To hold up the rear of a drone's engine, a stay props an outer bracket against a post of the cage. Both are 50.8 mm wide with corners of 2 mm radius, and their flat vertical faces are parallel and 294.2 mm apart. From the point where the stay's axis leaves the post, it climbs 136 mm to the bracket. There the footprint of another tube begins 30.8 mm above the axis. A hard set-down presses the stay lengthwise with 780 N. It is welded at both ends and lives outdoors near a hot engine; the yearly need is four.

At 780 N a tube of 31.75 × 3.25 mm, with 291 mm² of section, sees under 3 MPa, so the joints choose the size. This tube leaves 7.5 mm of flat face on each side for the weld. On the bracket its slanting end reaches 17.5 mm above the axis, which keeps 13 mm clear of the neighbouring tube. The 3.25 mm wall is easy to weld without burning through.

The stay is sawn from 6061-T6 tube, 324 mm along its axis. Both faces are vertical, so its two ends are parallel cuts at the same saw setting, 24.8° off square, and nothing has to be coped. Welding seals the tube, so a 3.2 mm vent is drilled in the underside, 150 mm from the post.

CAD program (FreeCAD, mm):

```python
"""Lower engine stay."""

import math
import FreeCAD as App
import Part
from FreeCAD import Vector

X = Vector(1, 0, 0)
SMALL_TUBE, SQUARE, WALL = 31.75, 50.8, 3.25  # 1 1/4 and 2 inch, 10 gauge
VENT_D, VENT_AT = 3.2, 150  # lets the weld gas out of a closed tube
POST_X = 470
KNEE_X = 815
LOWER_STAY_Z = (372, 508)
POST_OUT_X = POST_X + SQUARE / 2

run = KNEE_X - SQUARE / 2 - POST_OUT_X
rise = LOWER_STAY_Z[1] - LOWER_STAY_Z[0]
length = math.hypot(run, rise)

# The piece lies along x from its start, with up as its z
size, spare = SMALL_TUBE, SMALL_TUBE
start = Vector(-spare, 0, 0)
tube = Part.makeCylinder(size / 2, length + 2 * spare, start, X)
tube = tube.cut(Part.makeCylinder(size / 2 - WALL, length + 2 * spare, start, X))

# Both ends are sawn to sit flat on the upright posts
lean = size * rise / run
saw = Part.Face(Part.makePolygon([
    Vector(-lean, -size, -size),
    Vector(length - lean, -size, -size),
    Vector(length + lean, -size, size),
    Vector(lean, -size, size),
    Vector(-lean, -size, -size),
]))
tube = tube.common(saw.extrude(Vector(0, 2 * size, 0)))

vent = Part.makeCylinder(VENT_D / 2, 2 * WALL, Vector(VENT_AT, 0, -size / 2))
result = tube.cut(vent)
Part.show(result)
```
